At the top of a wafer robot's mast, a housing must enclose a turret 182 mm in diameter that turns freely inside it, and must carry a drip gutter and hanging covers, together about 50 N. It stands on the 200 mm rim of a shelf, whose plug, 189.75 mm across and 12 high, has eight M4 radial threads 6 mm up, the first 22.5° from the rear; the gutter rests 195 mm above that rim, fits round a 200 mm body and has six M3 screws on a 194 mm circle, the first at the rear. A motor comes out to the rear through the turret's own opening, 80 mm wide and from 37 to 154 mm up, and a rolled hatch closes the way with M3 screws 34° to each side at those two heights; 120 are needed a year.

The load is small, so room for the turret and access to the motor set the shape. Drawn 6061-T6 tube, 200 mm outside with a 6 mm wall, leaves 3 mm all round the turret. Rolling and welding sheet would need truing afterwards; the tube only needs its ends turned.

The foot is bored to 190 mm for 15 mm, which centres it on the plug with 0.25 mm play and leaves a 5 mm wall. Eight countersunk M4 screws hold it there, with their heads below the surface.

The window is 100 mm wide, 10 mm more on each side than the turret's opening, so the motor need not be lined up exactly. Its corners have a 10 mm radius for the cutter. The hatch screws are tapped straight into the wall. At the top, six M3 threads, 8 mm deep, run down the middle of the wall and take the gutter.

The model, in OpenSCAD:

```openscad
// Mast head. Stands on the turn shelf round the turret, and carries the gutter.

$fn = 96;
eps = 0.01;

PITCH = [[1.6, 0.35], [2, 0.4], [2.5, 0.45], [3, 0.5], [4, 0.7], [5, 0.8], [6, 1], [8, 1.25]];
CLEARANCE = [[1.6, 1.8], [2, 2.4], [2.5, 2.9], [3, 3.4], [4, 4.5], [5, 5.5], [6, 6.6], [8, 9]];
SUNK = 0.15;  // a countersunk head lies this far under the face
LEAD_IN = 0.5;
TRAY_GASKET_GAP = 1;
TRAY_Z = 904;  // tray floor over the mounting face
TURN_UNIT_OUTPUT_H = 19;
MAST_D = 200;
MAST_WALL = 6;
MAST_TOP = TRAY_Z - 27;
MAST_SOCKET = 190;
MAST_SOCKET_L = 15;
WINDOW_W = 100;
WINDOW_H = 117;
WINDOW_R = 10;
HATCH_SCREW_ANGLE = 34;
MAST_SCREWS = 8;
MAST_SCREW_START = 22.5;
GUTTER_SCREWS = 6;
FLOOR_T = 5;
PLATE_T = 14;
PLATE_RECESS = 1;
PLATE_TOP = -FLOOR_T - TRAY_GASKET_GAP;
PLATE_Z = PLATE_TOP - PLATE_T;
CAN_L = 172;
CAN_Z = PLATE_Z + PLATE_RECESS - CAN_L;
CAN_FLOOR_T = 12;
SHELF_T = 12;
TURN_UNIT_Z = CAN_Z - CAN_FLOOR_T - TURN_UNIT_OUTPUT_H;
SHELF_AT = TRAY_Z + TURN_UNIT_Z;
HEAD_L = MAST_TOP - SHELF_AT;
HEAD_WINDOW_Z = 37;

// Places its children on the mast's skin, with z pointing outwards.
module radial(angle, z) {
    rotate([0, 0, angle]) translate([MAST_D / 2, 0, z]) rotate([0, 90, 0]) children();
}

// Places for the mast's radial screws.
module around(z) {
    for (k = [0 : MAST_SCREWS - 1])
        radial(MAST_SCREW_START + 360 * k / MAST_SCREWS, z) children();
}

// Places beside a window whose lower edge lies at z.
module hatch_screws(z) {
    for (rise = [0, WINDOW_H], angle = [HATCH_SCREW_ANGLE, -HATCH_SCREW_ANGLE])
        radial(angle, z + rise) children();
}

module hole(diameter, depth, lead_in = 0) {
    translate([0, 0, -depth]) cylinder(d = diameter, h = depth + eps);
    if (lead_in > 0)
        translate([0, 0, -lead_in])
            cylinder(r1 = diameter / 2, r2 = diameter / 2 + lead_in + eps, h = lead_in + eps);
}

module countersunk(size, depth) {
    clearance = lookup(size, CLEARANCE);
    hole(clearance, depth, size + SUNK - clearance / 2);
}

// Threads stand at their major diameter; a blind one is drilled run_out pitches deeper.
module tapped(size, depth, blind = true, run_out = 3) {
    pitch = lookup(size, PITCH);
    hole(size, depth);
    if (blind)
        hole(round(10 * (size - pitch + 0.01)) / 10, depth + run_out * pitch);
}

module window(width, z) {
    rotate([90, 0, 90])
        linear_extrude(MAST_D)
            translate([-width / 2, z])
                offset(r = WINDOW_R) offset(delta = -WINDOW_R)
                    square([width, WINDOW_H]);
}

// A tube with a bored foot.
module mast_tube(length) {
    outer = MAST_D / 2;
    bore = outer - MAST_WALL;
    socket = MAST_SOCKET / 2;
    rotate_extrude($fn = 360)
        polygon([
            [bore, MAST_SOCKET_L],
            [socket, MAST_SOCKET_L],
            [socket, LEAD_IN],
            [socket + LEAD_IN, 0],
            [outer - LEAD_IN, 0],
            [outer, LEAD_IN],
            [outer, length - LEAD_IN],
            [outer - LEAD_IN, length],
            [bore + LEAD_IN, length],
            [bore, length - LEAD_IN]
        ]);
}

difference() {
    mast_tube(HEAD_L);
    window(WINDOW_W, HEAD_WINDOW_Z);
    hatch_screws(HEAD_WINDOW_Z) tapped(3, MAST_WALL + 1, blind = false);
    around(SHELF_T / 2) countersunk(4, MAST_WALL);
    for (k = [0 : GUTTER_SCREWS - 1])
        rotate([0, 0, 360 * k / GUTTER_SCREWS])
            translate([(MAST_D - MAST_WALL) / 2, 0, HEAD_L])
                tapped(3, 8);
}
```
